This disc links a motor's shaft to its holding brake and must pass 1.1 N m. Take the fixed friction plate's face as zero, backwards positive.

The shaft has a 10 mm square with its corners cut to 13 mm diameter. It is full from −5.9 to 0.8 mm and tapers away by 2.3 mm. The disc goes on from behind and must slide freely, because the brake opens by only 0.15 mm. Two bonded lining rings, 28.5 × 21 × 0.8 mm, one on each side, rub on the plate and on an armature; clamped, the armature's face is at 3.1 mm. Ahead of the plate's face there is a tube of 18 mm bore to work in. The armature has a 10.8 mm bore. Yearly number: 4,000.

Between the linings 3.1 − 1.6 = 1.5 mm is left, and that is the web. It is too thin to drive on a square alone, so a hub 5 mm long and 16.5 mm across reaches forward into the tube with 0.75 mm to spare. About 5 mm of square then engages, and 1.1 N m presses the flats with roughly 10 MPa.

The square is broached to 10.06 mm: loose enough to float, at the price of 0.4° of play each way. Its front mouth is chamfered.

A step of 20.9 mm, 0.3 mm high, on each side of the web centres a lining while it is bonded. It stays 0.5 mm below the rubbing face.

Free-cutting steel 11SMnPb30 turns and broaches cleanly. The hub, bore and front seat come from one chucking, so the lining runs true.

The part in CadQuery (millimetres):

```python
"""Brake disc. Floats on the shaft's square; a step on each side centres a lining.

z = 0 is the hub's front end, 4.2 mm ahead of the plate's face when clamped; z runs backwards.
"""

import cadquery as cq

LEAD_IN = 0.4
DISC_D = 28.5
DISC_T = 1.5
HUB_D = 16.5
HUB_L = 5
LINING_BORE = 21
LINING_PILOT = 0.3
SQUARE, SQUARE_PLAY, SQUARE_R = 10, 0.06, 0.5


def half_section(points):
    """A closed profile to revolve about z, through (diameter, z) corners."""
    return cq.Workplane("XZ").polyline([(d / 2, z) for d, z in points]).close()


WEB_END, PILOT_STEP_D = HUB_L + DISC_T, LINING_BORE - 0.1
DISC_L = WEB_END + LINING_PILOT
DISC_FRONT = [(HUB_D - 2 * LEAD_IN, 0), (HUB_D, LEAD_IN), (HUB_D, HUB_L - LINING_PILOT), (PILOT_STEP_D, HUB_L - LINING_PILOT), (PILOT_STEP_D, HUB_L), (DISC_D, HUB_L)]
DISC_BACK = [(PILOT_STEP_D, DISC_L), (PILOT_STEP_D, WEB_END), (DISC_D, WEB_END)]
DISC_MOUTH = SQUARE + 2 * LEAD_IN

square = (
    cq.Workplane("XY")
    .rect(SQUARE + SQUARE_PLAY, SQUARE + SQUARE_PLAY)
    .extrude(DISC_L)
    .edges("|Z")
    .fillet(SQUARE_R)
)

disc = (
    half_section([(0, DISC_MOUTH / 2), (DISC_MOUTH, 0), *DISC_FRONT, *DISC_BACK[::-1], (0, DISC_L)])
    .revolve(360, (0, 0, 0), (0, 1, 0))
    .cut(square)
)

result = disc
```
